- Lower bearing of a micro servo's output spindle, and the rest for an idling gear above it.
- Spindle: hardened shaft, 1.48 mm, about 84 rpm on 6 V.
- Housing: a moulded nylon deck, its top face at z = 0, with a boss of 4.8 mm that reaches down to z -2.4. A sensor lies against the boss's lower end and must carry no load. The bush is pressed into a seat in the deck's top face, 3.17 mm wide, plus or minus 0.045 mm, and 1.6 mm deep.
- The idling gear's foot must rest at z 0.8, round the same shaft; its bore is 1.72 mm wide at the mouth.
- Between deck and gear, from z 0.15 to 0.65, a wheel of 9.3 mm turns on an axis 5.98 mm away.
- Loads: about 90 N sideways in a jam; 50 N downward when an arm is pushed onto the output.
- Greased. Yearly need: 30,000.

The passing wheel comes within 5.98 - 4.65 = 1.33 mm of the axis, and that sets the shape. A bush 3.25 mm wide all the way up would foul it, so above the deck the bush narrows to a 2.4 mm nose and clears the wheel by 0.13 mm.

The nose's end at z 0.8 carries the idling gear. They touch on about 2.2 mm², so a 50 N push makes 50 / 2.2 = 23 MPa. The 3.25 mm body sits 1.6 mm deep in the deck, which leaves 0.8 mm of nylon floor under it to take the push before it can reach the sensor.

The body has a straight knurl, because the press does not surely hold a plain one: in the widest seat, 3.215 mm, a plain 3.2 mm body is 0.015 mm loose and can turn with the shaft. The knurl is 3.25 mm over its crests, which is still 0.035 mm over the widest seat. In the narrowest, 3.125 mm, the crests bite 0.06 mm deep on each side, and the grooves of 0.12 mm have room for only part of the nylon they push aside. The body fills as much as a plain one of 3.155 mm, so the boss must also stretch by 0.03 mm, or 1%; even glass-filled nylon bears that, since it breaks at about 3%.

The bore is 1.5 mm, 0.02 mm over the shaft, and runs the full 2.4 mm. In a jam it sees 90 / (1.5 x 2.4) = 25 MPa, which suits phosphor bronze at this low speed. Both diameters are turned, the body is knurled, and the hole is then drilled and reamed to 1.5 H7, all in one chucking, so they stay concentric. A drill alone would not hold so small a play.

CAD program (CadQuery, mm):

```python
"""Deck bush. Its nose rises past the passing wheel and carries the idling gear.

The solid's z = 0 is the bush's lower end, 1.6 mm below the deck's top face; DECK and the heights worked from it count from the servo's bottom face.
"""

import cadquery as cq

DECK = 15
BOTTOM_FACE = 0.5
WHEEL_GAP = 0.2
CASE_GAP = 0.15
BOTTOM_Z = DECK + CASE_GAP
CENTRE_Z = BOTTOM_Z + BOTTOM_FACE + WHEEL_GAP
HUB_PROUD = 0.05
SHAFT_BORE = 1.5
DECK_BUSH_D = 3.25  # over the crests of its knurl
KNURL_GROOVES = 34  # a pitch of 0.3
KNURL_DEPTH = 0.12
DECK_BUSH_L = 1.6
DECK_BUSH_NOSE_D = 2.4
DECK_BUSH_Z = DECK - DECK_BUSH_L

# Straight knurl, which holds the body in the nylon
bush = (
    cq.Workplane("XY")
    .circle(DECK_BUSH_D / 2)
    .extrude(DECK_BUSH_L)
    .polarArray(DECK_BUSH_D / 2, 0, 360, KNURL_GROOVES)
    .polygon(4, 2 * KNURL_DEPTH)
    .cutBlind(DECK_BUSH_L)
)
nose = (
    cq.Workplane("XY")
    .circle(DECK_BUSH_NOSE_D / 2)
    .extrude(CENTRE_Z - HUB_PROUD - DECK_BUSH_Z)
)
bush = bush.union(nose).faces(">Z").workplane().hole(SHAFT_BORE)

result = bush
```
